This piece carries the optical encoder on the rear bracket of a servo motor. Heights are from the bracket's face; angles are seen from the encoder side, from the horizontal.

- Bracket: turned pilot 21 mm across, 3.5 mm high; M3 threads at radius 21.2 mm, at 50°, 180° and 315°.
- Optical module at 270°: 14 mm wide, 10 mm high, from radius 10.5 to 22 mm. It is soldered to the underside of the circuit board and slides in with it from outside, stops on the pilot, and its underside must lie 2 mm up.
- Code disc, 30 mm across, 6.5 to 7.5 mm up, to be kept from dust.
- Circuit board 12 mm up, on three 2.2 × 8 tapping screws at radius 19.2 mm, at 10°, 135° and 222°; board 1.6 mm thick.
- A feeler gauge, up to 4 mm wide, must reach the pilot at 342°.
- Room: 52 mm across. Air at 90 °C. 60,000 a year.

At 90 °C the module must keep its height, so the base is moulded in glass-filled PBT. Its 2 mm floor and the tops of its board posts, 10 mm above the floor, set that height together: the module is soldered to the board, so posts that come out high lift it off the floor by as much. A bore 0.1 mm larger than the pilot centres the base.

Two cheeks 14.1 mm apart guide the module sideways. Nothing of the base stands at its inner end, so it stops on the turned pilot and not on plastic.

A ring wall 1.6 mm thick at its foot shrouds the disc with 1 mm to spare. It is open at the module, and has a 4.5 mm gap for the feeler.

The three board posts rise to 12 mm. Their screw holes are 7.2 mm deep for the 6.4 mm of screw below the board, and wider cores from underneath keep the feet of the posts from becoming thick lumps. Everything opens along the axis, so a two-plate mould is enough.

The part in CadQuery (millimetres):

```python
"""Encoder base."""

from math import cos, radians, sin
import cadquery as cq

LEAD_IN = 0.4
CLEAR = {2: 2.4, 2.5: 2.9, 3: 3.4}  # ISO 273 medium
DECK_PILOT_D = 21
BASE_T, SHROUD_D, SHROUD_WALL = 2, 35.2, 1.6
GAUGE_W = 4.5
GAUGE_ANGLE = 342
BASE_SCREW_R, BASE_SCREW_ANGLES, BASE_LUG_D = 21.2, (50, 180, 315), 7
POST_R, POST_ANGLES, POST_D, POST_HOLE, POST_CORE_H = 19.2, (10, 135, 222), 5.2, 1.75, 4.8
MODULE_W, MODULE_H, MODULE_IN, MODULE_OUT = 14, 10, DECK_PILOT_D / 2, 22  # the module stops on the turned pilot
MODULE_PLAY = 0.1


def polar(r, angle):
    return r * cos(radians(angle)), r * sin(radians(angle))


BASE_SCREWS = [polar(BASE_SCREW_R, a) for a in BASE_SCREW_ANGLES]
POSTS = [polar(POST_R, a) for a in POST_ANGLES]


def module_cheek():
    return (
        cq.Workplane()
        .box(SHROUD_WALL, MODULE_OUT - MODULE_IN - 1, 3, centered=(True, True, False))
        .faces(">Z")
        .edges("|Y")
        .chamfer(LEAD_IN)
    )


def post_cones(r_bottom, r_top, height, z):
    """A cone standing on height z at each post."""
    cone = cq.Solid.makeCone(r_bottom, r_top, height)
    return cq.Workplane(origin=(0, 0, z)).pushPoints(POSTS).eachpoint(lambda loc: cone.moved(loc))


top, outer, inner = BASE_T + MODULE_H, SHROUD_D / 2, SHROUD_D / 2 - SHROUD_WALL
pocket = MODULE_W + MODULE_PLAY

# Dust shroud round the disc, open for the optical module and the feeler gauge
shroud = (
    cq.Workplane("XZ")
    .polyline([(inner, BASE_T), (outer, BASE_T), (outer - 0.15, top - 0.5), (inner + 0.15, top - 0.5)])
    .close()
    .revolve(360, (0, 0, 0), (0, 1, 0))
)
module_opening = (
    cq.Workplane(origin=(0, -outer, BASE_T))
    .rect(pocket + SHROUD_WALL, 12)
    .extrude(MODULE_H, taper=-1)
)
gauge_opening = (
    cq.Workplane(origin=(0, 0, BASE_T))
    .transformed(rotate=(0, 0, GAUGE_ANGLE))
    .center(outer, 0)
    .rect(4 * SHROUD_WALL, GAUGE_W)
    .extrude(MODULE_H, taper=-1)
)
shroud = shroud.cut(module_opening).cut(gauge_opening)

plate = cq.Workplane().circle(outer).extrude(BASE_T)
for a in BASE_SCREW_ANGLES:
    x, y = polar(BASE_SCREW_R - 3, a)
    plate = plate.union(
        cq.Workplane(origin=(x, y, 0)).slot2D(6 + BASE_LUG_D, BASE_LUG_D, a).extrude(BASE_T)
    )
plate = plate.union(cq.Workplane().pushPoints(POSTS).circle(POST_D / 2 + 0.4).extrude(BASE_T))
plate = plate.union(
    cq.Workplane(origin=(0, -(MODULE_OUT + 0.5) / 2, 0))
    .rect(pocket + 2 * SHROUD_WALL + 1, MODULE_OUT + 0.5)
    .extrude(BASE_T)
    .edges("|Z")
    .fillet(1)
)
plate = (
    plate.cut(cq.Workplane().circle(DECK_PILOT_D / 2 + 0.05).extrude(BASE_T))
    .cut(cq.Workplane().pushPoints(BASE_SCREWS).circle(CLEAR[3] / 2).extrude(BASE_T))
    .cut(cq.Workplane(obj=cq.Solid.makeCone(DECK_PILOT_D / 2 + LEAD_IN, DECK_PILOT_D / 2, LEAD_IN)))
)
base = plate.union(shroud)

# Cheeks that guide the module
for side in (1, -1):
    base = base.union(
        module_cheek().translate((side * (pocket + SHROUD_WALL) / 2, -(MODULE_OUT + MODULE_IN) / 2, BASE_T))
    )

base = (
    base.union(post_cones(POST_D / 2 + 0.15, POST_D / 2, MODULE_H, BASE_T))
    .cut(post_cones(POST_HOLE / 2 - 0.06, POST_HOLE / 2, top - POST_CORE_H, POST_CORE_H))
    .cut(post_cones(1.4, 1.25, POST_CORE_H, 0))
)

result = base
```
